Soldered joints on a motor's connection ring stand close to the earthed aluminium housing, and something must insulate them from it at about 310 V. All distances are from the rear end of the stator iron. The housing's bore is 54 mm. The joints are pins of 0.8 mm on a 25.4 mm radius, from 4.5 to 11.5 mm; the ring itself is 53.2 mm across. Brake screws begin at 16 mm. At the top a plug 9.9 mm wide comes in through the wall from 10.5 mm on; the nearest joints lie 24° to either side of its middle. Nothing moves or loads the part. Yearly need: 50,000.

The pins come within 1.2 mm of the bore, and solder makes that less, so a solid barrier is safer than air. Between ring and bore there is only 0.4 mm a side. Polyester film of 0.25 mm fits and leaves 0.15 mm.

The sleeve is a plain strip, die cut and rolled hot to the bore's curve, then bonded in. At 14 mm wide it lies from 1 to 15 mm behind the iron. That covers the joints by 3.5 mm at both ends and stays 1 mm short of the brake's screws.

It doesn't close the circle. A gap of 24°, about 11 mm, lets the plug through, and the film still runs more than 5 mm past the nearest joint. An open strip also needs no seam and springs into place.

CAD program (build123d, mm):

```python
"""Insulating sleeve. A strip of film between the ring's joints and the housing.

z points to the rear, from the strip's front edge, which lies 1 mm behind the stator iron.
The gap's middle lies 12 degrees from +X toward -Y; in the motor it is turned to the top.
"""

import math
from build123d import *

HOUSING_BORE = 54
SLEEVE_L, SLEEVE_T, SLEEVE_GAP = 14, 0.25, 24  # the gap is in degrees; it lies at the phase plug, 5 from the nearest joint


def outline(corners, plane=Plane.XY):
    """A closed sketch through corners (x, y) or (x, y, radius)."""
    with BuildSketch(plane) as sketch:
        with BuildLine():
            Polyline(*[c[:2] for c in corners], close=True)
        make_face()
        for radius in {c[2] for c in corners if len(c) > 2}:
            spots = [c[:2] for c in corners if c[2:] == (radius,)]
            fillet([v for v in sketch.vertices() if any(math.dist((v.X, v.Y), p) < 1e-4 for p in spots)], radius)
    return sketch.sketch


def half_section(corners):
    """Corners (radius, z) of a piece that is round about z."""
    return outline(corners, Plane.XZ)


r = HOUSING_BORE / 2
with BuildPart() as sleeve:
    revolve(half_section([(r - SLEEVE_T, 0), (r, 0), (r, SLEEVE_L), (r - SLEEVE_T, SLEEVE_L)]), Axis.Z, 360 - SLEEVE_GAP)

result = sleeve.part
```
